- Joins the magnet ring of a direct-drive thruster motor to its propeller shaft.
- Magnet ring: a steel ring with the magnets on its outside, bore 51 mm, 50 mm long, to be bonded on; its aft end must be located.
- Shaft: 19.98 mm across under the hub. Behind it a 22.5 mm collar, 52 mm aft of the ring's front face; ahead of it a circlip, level with that face.
- Key: 6 × 6 × 28 mm with round ends, standing 2.5 mm out of the shaft.
- The hub slides on from the front, over the key.
- The stator's bore round the ring is 63 mm.
- Torque 4.8 N m steady and 12 N m peak, both ways, at 2000 rpm.
- Inside a sealed, dry pod.
- 40 a year, two in each boat.

At 12 N m the key pushes with 12 / 0.010 = 1200 N on about 22 × 2.5 mm of hub, or 22 MPa. Aluminium 6061-T6 carries that easily and keeps the rotor light, and the magnets' flux runs in their own steel ring, so steel isn't needed.

The hub is turned, with a 20 mm bore that slides on the shaft. The outside is 50.97 mm, which leaves a thin glue line under the ring. At peak torque that glue sees only 471 N over 8000 mm², 0.06 MPa. A shoulder 56 mm across and 2 mm thick stops the ring at the aft end, and still clears the stator by 3.5 mm all round.

Total length is 52 mm, so collar and circlip hold the hub between them. The keyway is 6 mm wide and runs right through, since it is broached and has to slide over the key. It reaches 12.8 mm from the axis, 0.3 mm above the key. Chamfers at the bore and the front edge help both fits to start.

CAD program (CadQuery, mm):

```python
"""Rotor hub. z runs aft, and the magnet ring's front face is at z = 52."""

import cadquery as cq

ROTOR_BORE, ROTOR_Z = 51, (52, 102)
HUB_SHOULDER = (56, 2)
HUB_SEAT = 20
KEY = (6, 28)
KEYWAY_TO = 12.8


def turned(profile):
    """A solid of revolution about z, from points (diameter, z)."""
    return (
        cq.Workplane("XZ")
        .polyline([(d / 2, z) for d, z in profile])
        .close()
        .revolve(360, (0, 0, 0), (0, 1, 0))
    )


HUB_END = ROTOR_Z[1] + HUB_SHOULDER[1]
HUB_D = ROTOR_BORE - 0.03  # glue line under the magnet ring
HUB_OUTSIDE = [(HUB_D - 1, ROTOR_Z[0]), (HUB_D, ROTOR_Z[0] + 0.5), (HUB_D, ROTOR_Z[1]), (HUB_SHOULDER[0], ROTOR_Z[1]), (HUB_SHOULDER[0], HUB_END)]

hub = turned([(HUB_SEAT, ROTOR_Z[0]), *HUB_OUTSIDE, (HUB_SEAT + 1, HUB_END), (HUB_SEAT, HUB_END - 0.5)])
keyway = cq.Workplane("XY").box(KEYWAY_TO, KEY[0], HUB_END, centered=(False, True, False))

result = hub.cut(keyway)
```
